Needed: an earthed barrier between the 100 V windings of a voltage transformer and its 10 kV winding, so that a puncture goes to earth and never to the meters. 3,000 a year.

- It goes over a finished winding of 41 mm radius and 108 mm length, whose insulating layers are 116 mm long.
- Outside it, concentric, lies a live cylinder of 49 mm radius and 102 mm length, centred on the same middle. The space between is filled with epoxy, and at least 6.5 mm of it must remain.
- Test voltage between the two is 42 kV for a minute, with a 75 kV impulse.
- Earthed core legs with their wrapping stand 60.5 mm from the middle at both ends.
- Alternating flux passes through the bore and induces 0.56 V in any closed turn.
- One earth lead is soldered on at an end.

A thin conducting cylinder does the job if it has no sharp edge and isn't a closed turn. I use one turn of copper foil between papers, wound straight onto the coil. Its ends lap with film between them, so the 0.56 V drives no current round it.

The package is 1 mm thick and reaches 42 mm radius, which leaves 7 mm of epoxy. At 42 kV the field on its surface is 42 / (42 x ln(49/42)) = 6.5 kV/mm.

Length is 116 mm, so it stands out 7 mm beyond the live cylinder at each end. Its edges are then out of the strongest field, and still 2.5 mm clear of the wrapped core legs. The foil's edges are hemmed, which gives the section full-round ends 1 mm across; a cut foil edge would concentrate the field. Insulating paper faces the wire, and semiconducting crepe faces the resin, so that a gap between foil and resin carries no voltage.

CAD program (CadQuery, mm):

```python
"""Earth screen."""

import cadquery as cq

# Radial build of the layers, from the tube outwards
TUBE_R, TUBE_BUILD, TUBE_LENGTH = 34.5, 1, 116
INNER_SECONDARY_BUILD = 2.5
BARRIER_BUILD = 0.5
OUTER_SECONDARY_BUILD = INNER_SECONDARY_BUILD
SCREEN_R = TUBE_R + TUBE_BUILD + INNER_SECONDARY_BUILD + BARRIER_BUILD + OUTER_SECONDARY_BUILD
SCREEN_BUILD = 1
SCREEN_LENGTH = TUBE_LENGTH
bead = SCREEN_BUILD

ring = (
    cq.Workplane("YZ")
    .moveTo(SCREEN_R + bead / 2, 0)
    .slot2D(SCREEN_LENGTH, bead, 90)
    .revolve(360, (0, 0, 0), (0, 1, 0))
)

result = ring
```
